Mains and compressed air enter a machine cabinet at its rear right corner. This part closes that corner and carries the fittings. Positions are x, z in mm from the mains inlet's centreline at the bay's mid-height, seen from the front.

- A steel post stands at x = 70. Steel rails lie at z = ±214. All can be welded to.
- A removable rear cover laps the part's outer face from the left as far as x = -65. Its M4 screws are at x = -75, z = -170, 0 and 170, and an M4 hanging peg at z = 130.
- IEC C20 inlet at (0, 11): body 31.5 x 24.5, M3 screws at x = ±21.
- Isolator at (0, 151): 22 mm neck.
- Air filter at (0, -89): 14 mm port through the part, M4 screws at x = ±15.
- Dump valve inside, at (-50, -89): its own M4 threads at 44 mm vertical pitch.
- Plugs are pushed and pulled by hand. 100 a year.

Everything here mounts on one plane, so the part is a flat plate, 155 x 428 mm, laser-cut with all its openings in one pass. It needs no bends: post and rails hold three edges by welds, and only the left edge is free. That edge runs to x = -85, which puts the cover's screws 10 mm in from it.

I choose 2 mm DC01. It welds to the frame and takes self-clinching nuts, so the cover, inlet and filter can be screwed on from outside with nothing to hold behind.

The C20 opening is 32 x 25 mm, 0.5 mm wider and higher than the body. The isolator's hole is 22.3 mm, and the air port has 16 mm for its 14 mm neck. The dump valve brings its own threads, so it gets plain 4.5 mm holes. The panel is powder-coated with the welded frame.

The model, in CadQuery:

```python
"""Inlet panel."""

import cadquery as cq

WIDTH = 850
SIDE = WIDTH / 2
PLATE = 2
FRAME_Z = 105
DECK_Z = 635
TUBE = 50
INNER = SIDE - TUBE
FRAME_TOP = DECK_Z - PLATE
SILL_Z = FRAME_Z + TUBE
BAY_H = FRAME_TOP - TUBE - SILL_Z
BAY_Z = SILL_Z + BAY_H / 2
STOP_D = 22
COVER_HOLES = (-170, 0, 170)
PEG_Z = 130
INLET_X0 = 220
INLET_X, MAINS_Z, ISOLATOR_Z, AIR_Z = 305, 380, 520, 280
MAINS_PITCH = 42
FILTER_PITCH = 30
AIR_PORT_D = 14
DUMP_X = 255
DUMP_PITCH = 44
CLEAR = {3: 3.4, 4: 4.5, 5: 5.5, 6: 6.6, 8: 9, 10: 11}  # ISO 273 medium
CLINCH = {3: (4.2, 6.3, 1.5), 4: (5.4, 7.9, 2)}  # self-clinching nuts: hole, body, height
BOTH = (-1, 1)


def make_inlet_panel():
    mains, isolator, air = MAINS_Z - BAY_Z, ISOLATOR_Z - BAY_Z, AIR_Z - BAY_Z
    socket = (
        cq.Workplane("XZ")
        .center(0, mains)
        .rect(32, 25)
        .extrude(PLATE)
        .edges("|Y")
        .fillet(2)
    )  # IEC 60320 C20
    return (
        cq.Workplane("XZ", origin=(0, -PLATE, 0))
        .moveTo((INLET_X0 + INNER) / 2 - INLET_X, 0)
        .rect(INNER - INLET_X0, BAY_H)
        .extrude(-PLATE)
        .cut(socket)
        .pushPoints([(INLET_X0 + 10 - INLET_X, z) for z in (*COVER_HOLES, PEG_Z)])
        .hole(CLINCH[4][0])
        .pushPoints([(a * MAINS_PITCH / 2, mains) for a in BOTH])
        .hole(CLINCH[3][0])
        .pushPoints([(0, isolator)])
        .hole(STOP_D + 0.3)
        .pushPoints([(0, air)])
        .hole(AIR_PORT_D + 2)
        .pushPoints([(a * FILTER_PITCH / 2, air) for a in BOTH])
        .hole(CLINCH[4][0])
        .pushPoints([(DUMP_X - INLET_X, air + a * DUMP_PITCH / 2) for a in BOTH])
        .hole(CLEAR[4])
    )


result = make_inlet_panel()
```
